The earth contact of our 60 A site connector is a brass socket, slit into four fingers by crossed 1 mm slits. Design the spring that closes those fingers on a 10 mm plug pin.

Sizes run back from the socket's mouth. The spring's seat is a groove 12.8 mm in diameter, from 2.0 to 14.3 mm. The lip in front of it is 13.2 mm in diameter and tapers to 11.6 mm at the mouth. The spring is pushed on over this lip. The insulator around the groove leaves a space 14.2 mm wide.

Each finger should press the pin with about 16 N, an estimate still to be tested. The fingers must open and close each time a plug is changed, and the spring must keep its force in damp air and in a contact warmed by current. The brass carries the current. We need 10,000 a year, one in each connector.

The spring must grip a seat that is smaller than the lip it passes over, so it is an open band. I stamp it from 301 stainless spring steel strip and curl it. The steel resists damp, and it needn't conduct well because the brass carries the current.

The band covers 330 degrees. Its gap of about 3.3 mm lets the 12.8 mm bore spread over the 13.2 mm lip, which a closed ring could not do. Set over a slit, the gap still leaves about 70 degrees of band on each finger beside it.

The strip is 12 mm wide, which fills the 12.3 mm groove with 0.3 mm of play. It is only 0.4 mm thick: for a given change of curl, thickness raises the bending stress, while width adds force without doing so. The outside is 13.6 mm, inside the 14.2 mm space.

This is the shape on straight fingers. The free band is curled 30 degrees tighter, which gives the grip. That force needs a test.

CAD program (CadQuery, mm):

```python
"""Earth spring. Z = 0 is its rear end, about 14 mm behind the socket's mouth, and +Z points to the mouth."""

import cadquery as cq

EARTH_PIN = 10
PIN_PLAY = 0.2  # the socket clears the plug's pin, so that only the sprung finger tips touch it
FINGER_T = 1.5
BAND_W = 12
BAND_T = 0.4
BAND_ANGLE = 330
BAND_SEAT = 0.2


def revolved(*outline, span=(0, 360)):
    """An outline of (r, z) turned about Z."""
    return (
        cq.Workplane("XZ")
        .polyline(outline)
        .close()
        .revolve(span[1] - span[0], (0, 0, 0), (0, 1, 0))
        .rotate((0, 0, 0), (0, 0, 1), span[0])
    )


def neck_radius(pin):
    return (pin + PIN_PLAY) / 2 + FINGER_T


def band_radius(pin):
    # The spring band sits in a groove and closes the sleeve's four fingers on the plug's pin
    return neck_radius(pin) - BAND_SEAT


r0 = band_radius(EARTH_PIN)
r1 = band_radius(EARTH_PIN) + BAND_T
z0 = 0
z1 = BAND_W
span = (0, BAND_ANGLE)

result = revolved((r0, z0), (r1, z0), (r1, z1), (r0, z1), span=span)
```
